Heating current of 1,360 A at 9.2 V enters a vacuum furnace's hot zone through upright conductors, 96 of which are needed a year. Each stands on the flat top of a water-cooled copper stem, 25.4 mm across with a central M16 thread 22 mm deep, and carries the end of a heating band 134.4 mm above that face; the band is 1.21 mm thick and lies between two bars of 6.35 mm, all with 11 mm holes, under an M10 nut 8.4 mm high. An alumina tube of 23 mm bore surrounds the conductor between stem and bars, and the band's end runs above 1,150 °C in vacuum, where no carbon may reach the work.

One end of this conductor is water-cooled and the other is hotter than 1,150 °C. Copper melts at 1,083 °C and graphite would bring carbon, so it is turned from molybdenum rod.

The shaft is 22.2 mm thick, which leaves 0.4 mm all round in the alumina tube. It carries 1,360 / 388 mm² = 3.5 A/mm².

The current passes through flat shoulders, and the threads mainly press them together. At the foot, an M16 thread 16 mm long draws the shoulder on to the copper. A relief 4 mm long and 13 mm across lets it close fully, because a thread run out to the shoulder would hold it off.

At the top, the lower bar rests on a shoulder 128 mm above the stem. The M10 stud is 40 mm long; bars, band and nut take 2 × 6.35 + 1.21 + 8.4 = 22.3 mm of it.

CAD program (FreeCAD, mm):

```python
"""Terminal post, upright; z is the height from the axis of the furnace's chamber, and the stem's flat top lies at z = -418."""

import FreeCAD as App
import Part
from FreeCAD import Vector

T6 = 6.35
BAND_T = 1.21
BAND_FLAT = 283
STEM_TOP = -418
LEAD_D = 22.225
LEAD_FOOT = 20
LEAD_RELIEF = (13, 4)
LEAD_TIP = 40
LEAD_TOP = -BAND_FLAT - BAND_T / 2 - T6


def turned(*points):
    """Revolves a profile of (diameter, z) about z."""
    corners = [Vector(d / 2, 0, z) for d, z in points]
    profile = Part.Face(Part.makePolygon(corners + corners[:1]))
    return profile.revolve(Vector(0, 0, 0), Vector(0, 0, 1), 360)


low, tip, (neck, relief) = STEM_TOP - LEAD_FOOT, LEAD_TOP + LEAD_TIP, LEAD_RELIEF
post = turned((0, low), (neck, low), (16, low + 1.5), (16, STEM_TOP - relief), (neck, STEM_TOP - relief), (neck, STEM_TOP), (LEAD_D, STEM_TOP), (LEAD_D, LEAD_TOP),
              (10, LEAD_TOP), (10, tip - 1), (8, tip), (0, tip))

result = post
Part.show(result)
```
